- The standing half of a screw foot that levels a heavy machine and can also let it down onto its casters.
- Heights are from the floor. Below lie a steel plate and a rubber pad 175 mm across, whose top is at 6 mm.
- Above, a round body 122 mm across turns on this part by an M48 x 2 internal thread. The thread runs from 17 to 53.5 mm above the body's underside; the bore ends at 58.5 mm. Below the thread the bore's mouth is 50 mm across and 16 mm deep.
- The body's underside is at 36 mm in use and at 20 mm when let down.
- An M16 stud comes down the axis and must be anchored here.
- Load: 17 kN straight down.
- Indoors, dry. 48 a year.

The body has to sink 16 mm, so the base cannot be a plain disc with a screw on it. I turn a 185 mm disc, 30 mm thick, with an M48 x 2 spindle standing 42 mm above it, and cut a ring-shaped well 126 mm across and 16 mm deep round the spindle. The body enters with 2 mm all round. Fully down, the spindle's tip stays 0.5 mm short of the body's bore end.

The well leaves a 14 mm floor, the weakest place. Taken as a plain cantilever round the 49 mm core, with the pad's pressure below, it sees about 117 MPa; S235 in round bar of this size yields at about 185, so the floor holds 1.6 times over.

The stud screws 26 mm into the M16 thread in the disc and passes the spindle freely. The part is turned from steel, its well is milled, and it is zinc plated.

CAD program (CadQuery, mm):

```python
"""Foot base. z = 0 is its underside, 6 mm above the floor; the spindle points up."""

import cadquery as cq

CLEARANCE = {3: 3.4, 4: 4.5, 5: 5.5, 6: 6.6, 8: 9, 10: 11, 12: 13.5, 16: 17.5}
FOOT_D = 185
FOOT_T = 30
FOOT_WELL_D, FOOT_DROP = 126, 16  # the body sinks into its base to set the frame on its casters
JACK_M = 48
JACK_H = 42
JACK_RELIEF = 5
JACK_COLLAR = JACK_M + 1


def ring(outside, bore, z):
    low, high = z
    return cq.Workplane("XY", origin=(0, 0, low)).circle(outside / 2).circle(bore / 2).extrude(high - low)


def foot_spindle():
    crest, root, top = JACK_M / 2, JACK_M / 2 - 1.5, FOOT_T + JACK_H
    return (
        cq.Workplane("XZ")
        .moveTo(0, 0)
        .lineTo(FOOT_D / 2 - 1, 0)
        .lineTo(FOOT_D / 2, 1)
        .lineTo(FOOT_D / 2, FOOT_T - 14)
        .tangentArcPoint((FOOT_D / 2 - 14, FOOT_T), relative=False)
        .lineTo(root + 1, FOOT_T)
        .tangentArcPoint((root, FOOT_T + 1), relative=False)
        .lineTo(root, FOOT_T + JACK_RELIEF)
        .lineTo(crest, FOOT_T + JACK_RELIEF + 3)
        .lineTo(crest, top - 1.5)
        .lineTo(root, top)
        .lineTo(0, top)
        .close()
        .revolve(360, (0, 0, 0), (0, 1, 0))
        .faces(">Z")
        .workplane(origin=(0, 0, top))
        .cboreHole(16, CLEARANCE[16], JACK_H)
    )


result = foot_spindle().cut(ring(FOOT_WELL_D, JACK_COLLAR, (FOOT_T - FOOT_DROP, FOOT_T)))
```
